Background: a farm robot carries its diesel in a slim tank beside the pump bay. Flat side walls and a floor plate are separate pieces. This piece makes the front, top and back.

Requirements, from the front lower edge on the tank's centre line:
- The side walls' inner faces lie 50.6 mm either side. They will be cut to whatever profile you choose.
- Bolt heads on the floor plate leave room from 6 mm ahead of the datum to 450 mm behind it.
- The filler neck, a tube of 54 mm outside and 46 mm bore, stands on a level surface 400 mm up, 114 mm back and 20 mm toward the outboard side.
- The tank must hold at least 14 litres.
- Fuel head 4.6 kPa with the neck full, tripled by jolts.
- Tight for years under vibration.
- 20 a year.

Every seam in a fuel tank is a possible leak, so front, top and back are one strip of 1.9 mm DC01, 101.2 mm wide, laser-cut and folded. Only its edges and the filler neck are welded. At 20 a year a press tool for a drawn shell would never pay.

The profile is 444 mm long and 400 mm high. The top stays level for 174 mm, which leaves 33 mm behind the filler neck before the next bend. From there it slopes down to 260 mm at the back. With the walls on, the tank holds about 15.8 litres.

The sheet spans only 101 mm between the walls. At 14 kPa it sees 0.5 × 0.014 × (101.2 / 1.9)² = 20 MPa, so it needs no ribs. The three bends share a 2 mm inside radius, and the sharpest is made first. The filler hole is 46 mm, equal to the neck's bore.

CAD program (build123d, mm):

```python
"""Fuel tank shell."""

from math import acos, sin, tan
from build123d import *

PANEL = 1.9
THIN_R = 2
TANK_W = 105
TANK_L = 444
TANK_H = 400
TANK_FLAT = 174
TANK_TAIL = 260
BOSS_SPIGOT = 6
M22 = (22, 1.5)
NECK_AT = (20, 114)
NECK_D = 54
NECK_WALL = 4


def side(x):
    """The plane at x, drawn on as (y, z); it extrudes toward +x."""
    return Plane.YZ.offset(x)


def front(y):
    """The plane at y, drawn on as (x, z); it extrudes toward -y."""
    return Plane.XZ.offset(-y)


def level(z):
    return Plane.XY.offset(z)


def outline(points):
    """A face from corners (u, v), or (u, v, radius) where they are rounded."""
    corners, stations = [Vector(*p[:2]) for p in points], []
    for k, p in enumerate(points):
        here = corners[k]
        if len(p) < 3 or not p[2]:
            stations.append([here])
            continue
        back, on = (corners[k - 1] - here).normalized(), (corners[(k + 1) % len(points)] - here).normalized()
        half = acos(back.dot(on)) / 2
        stations.append([here + back * (p[2] / tan(half)), here + (back + on).normalized() * (p[2] / sin(half) - p[2]), here + on * (p[2] / tan(half))])
    edges = []
    for a, b in zip(stations, stations[1:] + stations[:1]):
        edges += [Edge.make_three_point_arc(*a)] if len(a) == 3 else []
        edges += [Edge.make_line(a[-1], b[0])] if (a[-1] - b[0]).length > 1e-6 else []
    face = Face(Wire(edges))
    return face if face.normal_at().Z > 0 else -face


def shifted(points, gap):
    """An open line moved sideways, to the left of its direction."""
    ways = [(Vector(*b[:2]) - Vector(*a[:2])).normalized() for a, b in zip(points, points[1:])]
    lefts = [Vector(-w.Y, w.X) for w in ways]
    pairs = zip(points, lefts[:1] + lefts, lefts + lefts[-1:])
    return [tuple(Vector(*p[:2]) + (m + n) * (gap / (1 + m.dot(n))))[:2] for p, m, n in pairs]


def folded(points, t, r):
    """The section of a folded sheet: one face follows the points, the metal lies to their left (to their right if t < 0)."""
    near, far = [points[0][:2]], shifted(points, t)
    for k in range(1, len(points) - 1):
        a, b, c = (Vector(*p[:2]) for p in points[k - 1:k + 2])
        inside = points[k][2] if len(points[k]) > 2 else r
        outer_is_near = (b - a).cross(c - b).Z * t > 0
        near.append((*points[k][:2], inside + abs(t) * outer_is_near))
        far[k] = (*far[k], inside + abs(t) * (not outer_is_near))
    return outline([*near, points[-1][:2], *reversed(far)])


def prism(plane, face, amount, mode=Mode.ADD, both_ways=False):
    extrude(plane * face, amount=amount, dir=plane.z_dir, both=both_ways, mode=mode)


def drill(plane, points, d, depth):
    """Holes that start on a plane and run along its normal."""
    add([Solid.make_cylinder(d / 2, depth, plane.shift_origin(plane.from_local_coords(p))) for p in points], mode=Mode.SUBTRACT)


TANK_LINE = [(0, 0), (0, TANK_H), (TANK_FLAT, TANK_H), (TANK_L, TANK_TAIL), (TANK_L, 0)]


def boss_hole(port):
    return port[0] + BOSS_SPIGOT + 0.3


s = -1
ports = ()

with BuildPart() as shell:
    prism(side(0), folded(TANK_LINE, -PANEL, THIN_R), TANK_W / 2 - PANEL, both_ways=True)
    drill(level(TANK_H - PANEL), [(s * NECK_AT[0], NECK_AT[1])], NECK_D - 2 * NECK_WALL, PANEL)
    for z in ports:
        drill(front(PANEL), [(0, z)], boss_hole(M22), PANEL)

result = shell.part
```
